Twelve of these in the front of each fibre enclosure, 48,000 a year, join two ST plugs face to face. Each sits in a 1.2 mm plate with a 9.8 mm hole, flat 4.3 from its centre, under a 0.6 washer and a 3.2 thick 3/8-32 UNEF nut fitted from behind; measured inward from the plate's front face, the ferrules meet at 2.5 mm, and from there both ends follow IEC 61754-2, with a 6.9 barrel reaching 12, a 5.35 socket 4.8 deep, 1.5 mm pins at 9.4 ending on an 8.5 circle, and a 1.6 key slot. Inside, a split sleeve 3.2 across and 11.4 long must float, kept in by a ring pressed in from behind, 5.02 across from 3.3 to 6.3 mm and 5.25 beyond, and a ferrule may arrive anywhere in the socket.

The pins rule out plain turning, and at this number a zinc die casting brings them for nothing. They lie in the parting plane, and a slide forms each socket. Sockets, bores and thread are then cut on a lathe, and copper and nickel plating finishes it.

An 11.5 mm collar bears on the plate's front. Behind it, the thread ends at 6.5 mm, enough for plate, washer and nut, which take 5.0. A flat 4.15 mm from the axis keys into the hole. The pins' rounded ends let the nut, with its 8.66 mm core, pass over them.

The front socket ends in a cone from 4.8 to 2.8 mm, which leads the ferrule in and leaves a lip that the sleeve can't pass. The sleeve's chamber is 3.4 mm wide. The ring's 5 mm seat lies under the thread, where the wall is over 1.5 mm thick; in the barrel it would be only 0.95 mm and a press fit would swell it.

The model, in OpenSCAD:

```openscad
// Adapter.

$fn = 96;

COLLAR_D = 11.5;
COLLAR_T = 1.5;
THREAD_D = 3 / 8 * 25.4;
THREAD_L = 6.5;
THREAD_FLAT = 4.15;
OPTICAL_Z = 2.5;
HALF_L = 12;
BARREL_D = 6.9;
SOCKET_D = 5.35;
SOCKET_L = 4.8;
PIN_D = 1.5;
PIN_SPAN = 8.5;  // the pins pass the panel nut's core of 8.66
PIN_Z = 9.4;
KEYWAY_W = 1.6;
KEYWAY_L = 4.4;
CHAMBER_D = 3.4;
FUNNEL_D = 4.8;  // a cone leads the ferrule from anywhere in the socket into the sleeve
THROAT_D = 2.8;
THROAT_L = 1.3;
SEAT_D = 5;
SEAT_Z = 3.3;
SEAT_L = 2.8;
SIDES = [-1, 1];

front = OPTICAL_Z - HALF_L;
rear = OPTICAL_Z + HALF_L;
throat_z = front + SOCKET_L;
eps = 0.01;

// A round body from its [radius, z] profile.
module turned(profile) {
    rotate_extrude() polygon(profile);
}

// bayonet pins, their ends rounded to one circle
module pins() {
    intersection() {
        for (s = SIDES)
            translate([0, 0, OPTICAL_Z + s * PIN_Z])
                rotate([0, 90, 0])
                    cylinder(d = PIN_D, h = PIN_SPAN + 1, center = true);
        translate([0, 0, front]) cylinder(d = PIN_SPAN, h = 2 * HALF_L);
    }
}

module barrel() {
    translate([0, 0, front]) cylinder(d = BARREL_D, h = 2 * HALF_L);
}

module thread() {
    difference() {
        turned([
            [0, 0],
            [THREAD_D / 2, 0],
            [THREAD_D / 2, THREAD_L - 0.6],
            [THREAD_D / 2 - 0.6, THREAD_L],
            [0, THREAD_L]
        ]);
        translate([-THREAD_D / 2, -THREAD_FLAT - THREAD_D, -eps])
            cube([THREAD_D, THREAD_D, THREAD_L + 2 * eps]);
    }
}

module collar() {
    translate([0, 0, -COLLAR_T]) cylinder(d = COLLAR_D, h = COLLAR_T);
}

module keyways() {
    for (z = [front, rear])
        translate([-KEYWAY_W / 2, 0, z - KEYWAY_L])
            cube([KEYWAY_W, BARREL_D, 2 * KEYWAY_L]);
}

module bore() {
    turned([
        // front socket and its funnel
        [0, front - eps],
        [SOCKET_D / 2, front - eps],
        [SOCKET_D / 2, throat_z],
        [FUNNEL_D / 2, throat_z],
        [THROAT_D / 2, throat_z + (FUNNEL_D - THROAT_D) / 2],
        [THROAT_D / 2, throat_z + THROAT_L],
        // rear socket, retainer's seat and sleeve's chamber
        [CHAMBER_D / 2, throat_z + THROAT_L],
        [CHAMBER_D / 2, SEAT_Z],
        [SEAT_D / 2, SEAT_Z],
        [SEAT_D / 2, SEAT_Z + SEAT_L],
        [SOCKET_D / 2, SEAT_Z + SEAT_L],
        [SOCKET_D / 2, rear + eps],
        [0, rear + eps]
    ]);
}

difference() {
    union() {
        barrel();
        pins();
        thread();
        collar();
    }
    keyways();
    bore();
}
```
